Where two links of a robot arm meet, a groove 3 mm wide stays open round a spigot of 107.9 mm, between bodies 118 mm across. It has to be filled against spatter, dust and pinched skin; a separate O-ring deeper in does the sealing. At two of the three places in each arm, the body on one side is 120 mm across and turns, and its face runs 0.6 mm beyond the groove: the filler must stay on the spigot and not rub. It goes on over the spigot's free end before the links are joined. With three in each arm, the yearly need is 2,400.

Nothing can fasten the filler in a groove that is open on one side, so it must hold itself. An NBR ring cut with a bore of 105.6 mm stretches by 2.2% on the 107.9 mm spigot and grips it. That is little enough to slip on by hand.

It is 3 mm thick, the width of the groove, so the 0.6 mm to the turning face stays free. When stretched on, it measures 118.6 mm outside and stands 0.3 mm proud of the 118 mm bodies, so their edge is covered.

The section is a plain rectangle. A steel-rule die cuts it from 3 mm sheet. The model gives both diameters as cut, so the die is made to it. Its outside is 116.4 mm, which stretches to 118.6 mm. A ring cut at 118.6 mm would measure about 120.7 mm on the spigot and stand 1.4 mm proud.

The model, in CadQuery:

```python
"""Large seam ring. Drawn as cut, before it is stretched on"""

import cadquery as cq

SEAM, RING_STRETCH = 3, 0.022  # width of the dark ring, and how far it is cut under size
RING_CUT_R = 58.2  # outside radius as cut; it becomes 59.3 on the spigot, 0.3 proud of the bodies

spigot = 54

ring = (
    cq.Workplane("XY")
    .workplane(offset=-SEAM / 2)
    .circle(RING_CUT_R)
    .circle(spigot * (1 - RING_STRETCH))
    .extrude(SEAM)
)

result = ring
```
